- Steadies a long steel tool shaft where it leaves a robot's head. Bearings further back do the aiming, and this piece must not fight them.
- Shaft: tube 10 mm outside, 0.8 mm wall. It slides 150 mm and turns ±90°, and is put in after this piece.
- Its clamp is at most 234 mm behind the front of this piece, and the shaft carries 0.6 N sideways 445 mm from the clamp.
- Seat: a 13 mm bore through a 16 mm aluminium plate, reached from the front.
- It must not come loose while the shaft is in.
- No oil or grease: a patient's mouth is close by.
- 10 a year.

Dry sliding on steel points to acetal, and a round piece in tens is turned.

The bore is 10.6 mm, so the shaft has 0.3 mm of play all round. Under 0.6 N the shaft bends about 0.13 mm at this place. In normal work it doesn't touch, and the bearings alone aim it. A knock is caught after 0.3 mm.

The bush snaps in from the front. A 16 mm flange stops it, and a barb at the rear end stands 0.35 mm beyond the bore's edge. Two crossed slots, 3 mm wide and 9 mm deep, part that end into four fingers, which are strained about 2 % as they pass through.

The play does a second job. To come out, the fingers would have to move in by 0.35 mm, but the shaft lets them move only 0.3 mm. Once the shaft is in, the bush is locked without a screw or glue. The margin is only 0.05 mm, so bore and barb must be turned to a few hundredths.

The neck is 16.1 mm long for the 16 mm plate.

CAD program (FreeCAD, mm):

```python
"""Guide bush. Snaps into the bulkhead with the barb on its rear end, which two slots part into four fingers."""

import FreeCAD as App
import Part
from FreeCAD import Vector

BULKHEAD_T = 16
ARM_D = 10
BUSH_D, BUSH_BARB, BUSH_PLAY, BUSH_SLOT = 13, 0.35, 0.3, (3, 9)  # the roll bearings alone aim the arm; the bush only steadies it


def turn(profile):
    """Revolves a section of (radius, z) points about z."""
    points = [Vector(r, 0, z) for r, z in profile]
    face = Part.Face(Part.makePolygon(points + points[:1]))
    return Part.makeSolid(face.revolve(Vector(0, 0, 0), Vector(0, 0, 1), 360).Shells[0])


BUSH_L, BUSH_NECK = BULKHEAD_T + 2.5, (BUSH_D - 0.04, BULKHEAD_T + 0.1)
BUSH_PROFILE = [(ARM_D / 2 + BUSH_PLAY, BUSH_L - 0.3), (ARM_D / 2 + BUSH_PLAY, -2), (8, -2), (8, 0), (BUSH_D / 2 + BUSH_BARB, 0), (BUSH_D / 2 + BUSH_BARB, BUSH_L - 2), (BUSH_D / 2 - 0.3, BUSH_L), (ARM_D / 2 + BUSH_PLAY + 0.3, BUSH_L)]

d, length = BUSH_NECK
bush = turn(BUSH_PROFILE)
bush = bush.cut(turn([(d / 2, 0), (BUSH_D, 0), (BUSH_D, length), (d / 2, length)])).removeSplitter()

width, depth = BUSH_SLOT
slot = Part.makeBox(2 * BUSH_D, width, depth, Vector(-BUSH_D, -width / 2, BUSH_L - depth))
for angle in (0, 90):
    bush = bush.cut(slot.rotated(Vector(0, 0, 0), Vector(0, 0, 1), angle))

result = bush.removeSplitter()
Part.show(result)
```
